Dust from a robot's lift must not reach the wafers. A blower draws 17 m³/h out of the lift column, and this duct takes the air below the sorter's deck. It rides on the edge of the robot's saddle, a plate 15 mm thick.

Zero is the saddle's top, at its edge, on the centreline of the slot in the deck.
- **Blower outlet:** points down and ends at +9 mm. It lies 135 to 185 mm behind the centreline and 1 to 20 mm out from the edge, with walls of 2 mm.
- **Deck:** its top is at −19.5 mm, and its slot is 68 mm wide.
- **Carriage:** from −56 to −41 mm it reaches 5 mm out.
- **Rack:** its top is at −69 mm.
- **Robot's head:** comes down to +26 mm over the duct, and to +7 mm from 35 mm inside the saddle's edge.
- **Lift column:** stands on the saddle 118 to 208 mm behind the centreline, and ends 5 mm short of the edge.

A flat lid 1.5 mm thick closes the duct's top round the outlet. The track accelerates it all at up to 17 m/s². Yearly need: 40.

The air has to go sideways to the slot and then down, so the duct is a trough with a chute at one end. The trough is 220 × 67 × 24 mm, and its underside passes 4.5 mm over the deck. The chute is 56 mm wide, which leaves 6 mm at each side of the slot, and it stays 2 mm clear of the carriage.

Its mouth lies 28.5 mm below the deck's top. It measures 42 × 50 mm inside, so 17 m³/h leave at about 2.3 m/s.

The duct is milled from one piece of 6061, so its walls have no seams and, at 40 a year, there is no tool to pay for. The wall beside the saddle is 3 mm thick, because the blower's opening begins 3 mm out. The trough's other walls are 7 mm, to hold M3 threads for the lid. An ear 9 mm thick lies on the saddle and takes two M4 screws. That is enough for about 0.4 kg, which at 17 m/s² pulls with 7 N.

The model, in CadQuery:

```python
"""Exhaust duct. It leads the column's air along the saddle's edge and down through the track's channel. Its mouth lies 28 under the deck:
the air leaves at 2.3 m/s, and the downflow takes it on through the bed and the floor.
Drawn in the coordinates of the robot's carriage, which travels along y: the brief's zero is at x = -418, y = 75, z = 788. x runs forward, y out from the saddle's edge, z up."""

import cadquery as cq

CHANNEL_X = (-452, -384)
CARRIAGE_Y = (-200, 80)
CHANNEL_MID = sum(CHANNEL_X) / 2
SADDLE_Y = (-252, 75)
SADDLE_Z = (773, 788)
EXHAUST_X, EXHAUST_Y, EXHAUST_Z, EXHAUST_MOUTH = (-610, CHANNEL_X[1] - 6), (SADDLE_Y[1], 142), (SADDLE_Z[0], 797), 740
EXHAUST_WALL, EXHAUST_RIM, EXHAUST_EAR_X, EXHAUST_EAR = 3, 7, (-526, -456), 14  # EXHAUST_RIM: the walls that take the lid's screws


def mid(span):
    return (span[0] + span[1]) / 2


def size(span):
    return span[1] - span[0]


def grown(span, by):
    return span[0] - by, span[1] + by


def grid(us, vs):
    return [(u, v) for u in us for v in vs]


def row(middle, pitch, count):
    return [middle + pitch * (k - (count - 1) / 2) for k in range(count)]


def block(xs, ys, zs):
    return cq.Workplane("XY", origin=(xs[0], ys[0], zs[0])).box(size(xs), size(ys), size(zs), centered=False)


EXHAUST_SCREWS = grid(grown(EXHAUST_EAR_X, -8), [EXHAUST_Y[0] - EXHAUST_EAR / 2])
EXHAUST_LID_SCREWS = [
    *grid(row(mid(EXHAUST_X), 100, 3), [EXHAUST_Y[1] - EXHAUST_RIM / 2]),
    *grid(grown(EXHAUST_X, -EXHAUST_RIM / 2), [EXHAUST_Y[0] + 7]),
]


def exhaust_plan(level):
    (rear, front), (near, far), (left, right) = EXHAUST_X, EXHAUST_Y, EXHAUST_EAR_X
    return (
        cq.Workplane("XY", origin=(0, 0, level[0]))
        .polyline([
            (rear, near), (left, near), (left, near - EXHAUST_EAR), (right, near - EXHAUST_EAR),
            (right, near), (front, near), (front, far), (rear, far),
        ])
        .close()
        .extrude(size(level))
        .edges("|Z").edges(">>Y[1]").edges("<<X[1] or >>X[1]").fillet(7)
        .edges("|Z").edges("<X or >X").edges("<Y").fillet(2)
        .edges("|Z and >Y").fillet(4)
        .edges("|Z and <Y").fillet(4)
    )


(low, top), (near, far), spout = EXHAUST_Z, EXHAUST_Y, (2 * CHANNEL_MID - EXHAUST_X[1], EXHAUST_X[1])

duct = block(grown(EXHAUST_X, -EXHAUST_RIM), (near + EXHAUST_WALL, far - EXHAUST_RIM), (low + EXHAUST_WALL, top)).edges("|Z").fillet(6.5)
outlet = block(grown(spout, -EXHAUST_RIM), (CARRIAGE_Y[1] + 2 + EXHAUST_WALL, far - EXHAUST_RIM), (EXHAUST_MOUTH, top)).edges("|Z").fillet(6.5)

piece = (
    exhaust_plan((EXHAUST_MOUTH, top))
    .cut(block(EXHAUST_X, (near - EXHAUST_EAR, near), (EXHAUST_MOUTH, SADDLE_Z[1])))
    .cut(block((EXHAUST_X[0], spout[0]), EXHAUST_Y, (EXHAUST_MOUTH, low)))
    .cut(block(spout, (near, CARRIAGE_Y[1] + 2), (EXHAUST_MOUTH, low)))
    .cut(duct)
    .cut(outlet)
)

# Clearance holes for M4, and blind tapped holes for M3
result = (
    piece.copyWorkplane(cq.Workplane("XY", origin=(0, 0, top)))
    .pushPoints(EXHAUST_SCREWS).hole(4.5)
    .pushPoints(EXHAUST_LID_SCREWS).hole(3, 7.5)
    .pushPoints(EXHAUST_LID_SCREWS).hole(2.5, 9)
)
```
